- Covers the open side of a suction fan's wheel, so that air stays between the blades.
- Datum: fan axis; heights from the scroll's inner floor, on the inlet side.
- Wheel: PA6 with 30% glass, 13 backward-curved blades, from radius 24.9 to 38.2 mm. Seen from the disc's side, with angles anticlockwise, one face of a blade is an arc through radius 24.9 at 0°, 32.2 at -19° and 38.2 at -36°; the other passes 24.9 at -4.4°, 32.2 at -23.6° and 37.5 at -38°. That is at the disc, 12 mm high; from there the blades taper by 0.6° a side. Their free ends lie on a cone, 2.7 mm high at radius 24.9 and 5.8 mm at 38.2. The two pieces become one and must run true.
- Inlet: a fixed ring, 46.6 mm outside at its foot, 2.4 mm high. Nothing may touch it.
- Scroll wall: radius 42.5 mm at its nearest.
- Speed: up to 22,000 rpm, in damp air.
- 200,000 a year.

At 22,000 rpm the rim, 39 mm out, moves at 90 m/s. The hoop stress is density times speed squared: 1,360 x 90² = 11 MPa. Glass-filled PA6 carries that and stays stiff, and it welds to a wheel of the same material.

The piece is a shallow cone, about 1.6 mm thick, moulded with a plain parting. It has 13 grooves, 0.5 mm deep, in the shape of the blades. They centre it on the wheel before the weld, which matters for balance.

At the eye, radius 24 mm, a short collar reaches down round the fixed inlet ring. It overlaps the ring by 1.6 mm with a gap of about 0.7 mm all round. Leaking air has to turn through that gap, and the wheel still clears the ring.

The model, in build123d:

```python
"""Shroud. A groove for each blade centres it for the weld. Z is the fan's axis; the scroll's inner floor lies at z = 15."""

import math
from build123d import *

DRAFT = 0.75


def polar(radius, angle, centre=(0, 0)):
    return centre[0] + radius * math.cos(math.radians(angle)), centre[1] + radius * math.sin(math.radians(angle))


IMPELLER_D, DISC_Z, BLADES, SHROUD_IN, SHROUD_OUT = 78, 27, 13, (24, 18), (39, 21.5)
BLADE_GROOVE = 0.5


def outline(points, r=0):
    """A closed figure. A point of four numbers is an arc: through the first two, to the last two."""
    with BuildSketch() as sketch:
        with BuildLine():
            for start, end in zip(points, points[1:] + points[:1]):
                if len(end) == 4:
                    ThreePointArc(start[-2:], end[:2], end[2:])
                else:
                    Line(start[-2:], end)
        make_face()
        if r:
            fillet(sketch.vertices(), r)
    return sketch.sketch


def block(sketch, z0, z1, angle=DRAFT):
    """The sketch extruded from z0 to z1; it narrows toward z1 by the draft angle."""
    up = (0, 0, math.copysign(1, z1 - z0))
    with BuildPart() as part:
        extrude(Pos(0, 0, z0) * sketch, abs(z1 - z0), dir=up)
        if angle:
            draft([f for f in part.faces() if abs(f.normal_at().Z) < 0.5], Plane((0, 0, z0), z_dir=up), angle)
    return part.part


def turned(points):
    """A figure of (radius, z) revolved about Z."""
    with BuildPart() as part:
        revolve(Plane.XZ * outline(points), Axis.Z)
    return part.part


def shroud_z(r):
    return SHROUD_IN[1] + (r - SHROUD_IN[0]) * (SHROUD_OUT[1] - SHROUD_IN[1]) / (SHROUD_OUT[0] - SHROUD_IN[0])


def blades():
    """Backward-curved; their ends reach into the shroud."""
    tip, eye = IMPELLER_D / 2 - 0.8, SHROUD_IN[0] + 0.9
    blade = outline([polar(eye, 0), (*polar(32.2, -19), *polar(tip, -36)), polar(tip, -38), polar(tip - 0.7, -38), (*polar(32.2, -23.6), *polar(eye, -4.4))])
    under = turned([(20, 10), (45, 10), (45, shroud_z(45) - BLADE_GROOVE), (20, shroud_z(20) - BLADE_GROOVE)])
    return [block(Rot(0, 0, 360 * (k + 0.6) / BLADES) * blade, DISC_Z, SHROUD_IN[1] - 1, 0.6) - under for k in range(BLADES)]


(eye, low), (tip, high) = SHROUD_IN, SHROUD_OUT
with BuildPart() as part:
    add(turned([(eye, low), (tip, high), (tip, high - 1.6), (eye + 1.3, low - 1.3), (eye + 1.2, low - 2.2), (eye, low - 2.2)]))
    add(blades(), mode=Mode.SUBTRACT)

result = part.part
```
